- Guides a valve disc's post up and down and stops it turning, because the thin bellows round it can take only a degree or two of twist. Zero is the shoulder in the valve's cover against which the part sits; all else hangs below.
- Cover: seat 20.6 across, 6.8 deep.
- Post: stainless hexagon, 16 across flats, corners turned to 17.6. Its top moves between 20 below zero (shut) and 2 below (open).
- Bellows round it: 22 bore.
- With the valve open, the post's foot comes up to 25.5 below zero and may not be touched.
- Air must flow past the post at each stroke.
- Friction torque on the post: 0.33 N m. Greased, room air, 150 °C at times.
- 800 pieces a year.

Shut is the hard position, since the post's top is then 20 below the shoulder. The bush is made 25 long, which gives 5 of engagement there and still clears the post's foot by 0.5 when open.

It is bronze CuSn12, a good partner for greased stainless, turned and then broached through with a 16.15 hexagon. The 0.15 play allows for what the press fit closes and limits the post's rotation to about one degree. The hexagon's corners are left full, 18.65 across, so air passes along the post's turned-off corners.

Outside it is 20.65, a 0.05 press in the seat, with 0.4 chamfers to start it. One diameter runs the full length and leaves about 0.7 to the bellows. The wall is 1.0 at the hexagon's corners and 2.25 at its flats.

CAD program (FreeCAD, mm):

```python
"""Guide bush, drawn upward from its lower end at z = 0; the cover's shoulder, zero in the brief, is at z = 25."""

import math

import FreeCAD as App
import Part
from FreeCAD import Vector

RIM_EDGE = 0.4
POST_AF = 16
GUIDE_AF, GUIDE_L = POST_AF + 0.15, 25  # pressing takes a third of the play
GUIDE_SEAT_D = 20.6
GUIDE_PRESS = 0.05
GUIDE_D = GUIDE_SEAT_D + GUIDE_PRESS

bush = Part.makeCylinder(GUIDE_D / 2, GUIDE_L)
rims = [e for e in bush.Edges if isinstance(e.Curve, Part.Circle)]
bush = bush.makeChamfer(RIM_EDGE, rims)

corner_r = GUIDE_AF / 2 / math.cos(math.radians(30))
corners = [
    Vector(corner_r * math.cos(math.radians(60 * i)), corner_r * math.sin(math.radians(60 * i)), 0)
    for i in range(6)
]
hexagon = Part.Face(Part.makePolygon(corners + corners[:1]))
bush = bush.cut(hexagon.extrude(Vector(0, 0, GUIDE_L)))

result = bush
Part.show(result)
```
